One axle joins both driven wheels of a toy coach to its drive gear. 100,000 are needed a year.

Distances are from the coach's centre plane, with the gear on the right.
- The axle runs in holes of 3.15 mm in two 0.8 mm steel plates, with inner faces at 13 mm left and right. The right plate goes on last.
- The gear is 4.5 mm wide with a 3.1 mm bore, and sits from 7.3 to 11.8 mm. It must not slip or wander.
- The wheels are plastic, with blind bores of 2.66 mm that grip from 30 to 37.2 mm, where they bottom. Further in, the bores are 3.2 mm.
- Each wheel takes 18 N at 34 mm. The drive takes up to 0.5 N m.
- Sideways play to the right should be about 0.2 mm.
- It is oiled and used indoors.

The bearing holes call for 3 mm wire. From the wheels' load alone, bending is worst between the plates: 18 N x 20.2 mm = 364 N mm, or about 137 MPa. That leaves steel wire a reserve for the drive's forces.

I head it from C10C cold-heading wire, which forms the collar without turning a thick bar down. The axle is 74.4 mm long, so both ends bottom in the wheels. Its last 8 mm at each end is reduced to 2.7 mm and given a crossed knurl, 2.9 mm over its crests. The knurls there can then pass through the gear and the plates before they bite into the wheels.

The gear slides freely along the 3 mm wire from the left and is pressed onto a knurled seat of 3.2 mm, up to a 4.5 mm collar. That seat holds the torque and the collar sets the place. The collar ends at 12.8 mm, which gives the 0.2 mm of play to the right plate. The ends are chamfered, and the finish is zinc.

The part in CadQuery (millimetres):

```python
"""Rear axle."""

import cadquery as cq

WALL = 1.2
WHEEL_Y = 39
CAP_SUNK = 0.6
AXLE_D, STUB_D, STUB_L, STEP_L = 3, 2.7, 8, 0.3
FLOAT = 0.2
GRIP = 0.1
AXLE_GEAR_W = 4.5
AXLE_GEAR_BORE = 3.1
GEAR_GAP = 1.5
LAY_PINION_L = 7
SHAFT_CHAMFER = 0.2
COLLAR_OUT = 0.7
MOTOR_HALF = 13
SHOULDER, AXLE_L = MOTOR_HALF - FLOAT, 2 * (WHEEL_Y - CAP_SUNK - WALL)  # the axle's ends bottom in the wheels
LAY_GEAR_Y = SHOULDER - LAY_PINION_L
AXLE_GEAR_Y = LAY_GEAR_Y + GEAR_GAP


def axle_profile(driven):
    """Radius and z. The stubs are thinner than the wire, so that their knurls pass through the gear and the bearings. The gear is pressed up to a collar. Knurls are not drawn: the gear's seat is plain over its crests, and the stubs' crests stand 0.2 mm over the diameter drawn."""
    end, start, stop = AXLE_L / 2, AXLE_GEAR_Y, AXLE_GEAR_Y + AXLE_GEAR_W
    stub = [(0, end), (STUB_D / 2 - SHAFT_CHAMFER, end), (STUB_D / 2, end - SHAFT_CHAMFER), (STUB_D / 2, end - STUB_L), (AXLE_D / 2, end - STUB_L - STEP_L)]
    tight, collar = (AXLE_GEAR_BORE + GRIP) / 2, AXLE_GEAR_BORE / 2 + COLLAR_OUT
    seat = [(AXLE_D / 2, start - STEP_L), (tight, start), (tight, stop), (collar, stop), (collar, SHOULDER), (AXLE_D / 2, SHOULDER)]
    return [(r, -z) for r, z in stub] + (seat if driven else []) + stub[::-1]


profile = axle_profile(True)

result = cq.Workplane("XZ").polyline(profile).close().revolve(360, (0, 0, 0), (0, 1, 0))
```
